We want a coloured cap set flush into the instep of a toy robot's right foot. The toy tumbles over its toes, so the cap gets knocked and must not come off or fall inside.

Datum: floor under the ankle, x left, y back, z up, mm. The foot is a hollow shell, 1.6 thick. Its half width and toe are 15.2 and y −28.7 at z 6.5; 14.5 and −27.5 at z 9; 13.5 and −25 at z 12; 12.4 and −21.6 at z 15; 11.3 and −17.6 at z 18; 10 and −12.8 at z 21. In plan the toe falls back to 0.977 of its length at 0.48 of the half width, and to 0.84 at 0.87.

The window is 16.4 wide, open upward from z 7.9, with 2.4 corner radii. Above it sits the ball, a spheroid with its centre at x 22.5, z 47.5, half-width 48.5 along x and radius 46; keep 0.15 clear of it. 100,000 a year.

Flush means that the outer face simply continues the foot's surface. The cap is the window's outline less 0.1 mm all round, so it drops in without forcing.

To keep it from being knocked out, it goes in from inside the foot. A flange 1.1 mm thick reaches 1.2 mm past the window's edge and lies against the inner face of the 1.6 mm wall. It can't pass outward, and it gives the cement, which keeps the cap from falling inside, a seat away from the visible edge. Face and flange together make the cap 2.7 mm thick.

The top is cut to the ball's shape with 0.15 mm of clearance, so cap and foot end on the same line.

I injection mould it in dark green polycarbonate, which takes knocks at the toe better than ABS. The colour is in the material, so scuffs don't show another colour beneath.

The model, in CadQuery:

```python
"""Right toe cap."""

import math
import cadquery as cq

PLAY = 0.1
BALL_R, BALL_HALF_WIDTH, BALL_HEIGHT = 45.5, 48.0, 47.5
BELLY_STEP = 0.5
LOWER_SCREW = (22.5, -30.5)
FOOT_X = LOWER_SCREW[0]
SOLE_T, FOOT_WALL = 4.5, 1.6
FOOT = [(SOLE_T, 15.5, -29.2, 15.9), (6.5, 15.2, -28.7, 15.6), (9, 14.5, -27.5, 15), (12, 13.5, -25, 14), (15, 12.4, -21.6, 13), (18, 11.3, -17.6, 12), (21, 10, -12.8, 10.5)]
TOE_CAP_WIDTH, TOE_CAP_Z, TOE_CAP_R, TOE_CAP_FLANGE = 16.4, 7.9, 2.4, 1.2


def mirrored(half):
    """The points of the other half of a symmetric outline, without those on the middle line."""
    return [(-x, y) for x, y in half[::-1] if x]


def smooth(half, z):
    points = [cq.Vector(x, y, z) for x, y in half + mirrored(half)]
    return cq.Wire.assembleEdges([cq.Edge.makeSpline(points, periodic=True)])


def footprint(row, inset=0.0):
    z, width, toe, heel = row[0], row[1] - inset, row[2] + inset, row[3] - inset
    return smooth([(0, heel), (0.62 * width, heel - 3), (0.93 * width, heel - 13), (width, 0.52 * toe), (0.87 * width, 0.84 * toe), (0.48 * width, 0.977 * toe), (0, toe)], z)


def foot_body(wall=0.0):
    """The foot's outer body; with a wall, the room inside it."""
    sections = []
    for n, (z, width, toe, heel) in enumerate(FOOT):
        below, above = FOOT[max(n - 1, 0)], FOOT[min(n + 1, len(FOOT) - 1)]
        instep = wall * (math.hypot(1, (above[2] - below[2]) / (above[0] - below[0])) - 1)
        height = z - wall * (n == 0) + wall * (n == len(FOOT) - 1)
        sections.append(footprint((height, width, toe + instep, heel), wall))
    return cq.Workplane(obj=cq.Solid.makeLoft(sections))


def ball_on_foot(gap=0.15):
    """The ball as the left foot meets it."""
    half_width, radius = BALL_HALF_WIDTH + BELLY_STEP + gap, BALL_R + BELLY_STEP + gap
    return (
        cq.Workplane("XZ")
        .moveTo(half_width, 0)
        .ellipseArc(half_width, radius, 0, 180)
        .close()
        .revolve(360, (0, 0), (1, 0))
        .translate((-FOOT_X, 0, BALL_HEIGHT))
    )


def toe_window(by=0.0):
    """The toe cap's outline, carried through the instep."""
    return (
        cq.Workplane("XY")
        .box(TOE_CAP_WIDTH + 2 * by, 30, 30, centered=(True, False, False))
        .edges("|Y")
        .fillet(TOE_CAP_R + by)
        .translate((0, -38, TOE_CAP_Z - by))
    )


def make_left_toe_cap():
    flange = foot_body(FOOT_WALL).intersect(toe_window(TOE_CAP_FLANGE))
    return (
        foot_body()
        .intersect(toe_window(-PLAY))
        .union(flange)
        .cut(foot_body(FOOT_WALL + 1.1))
        .cut(ball_on_foot())
    )


result = make_left_toe_cap().mirror("YZ")
```
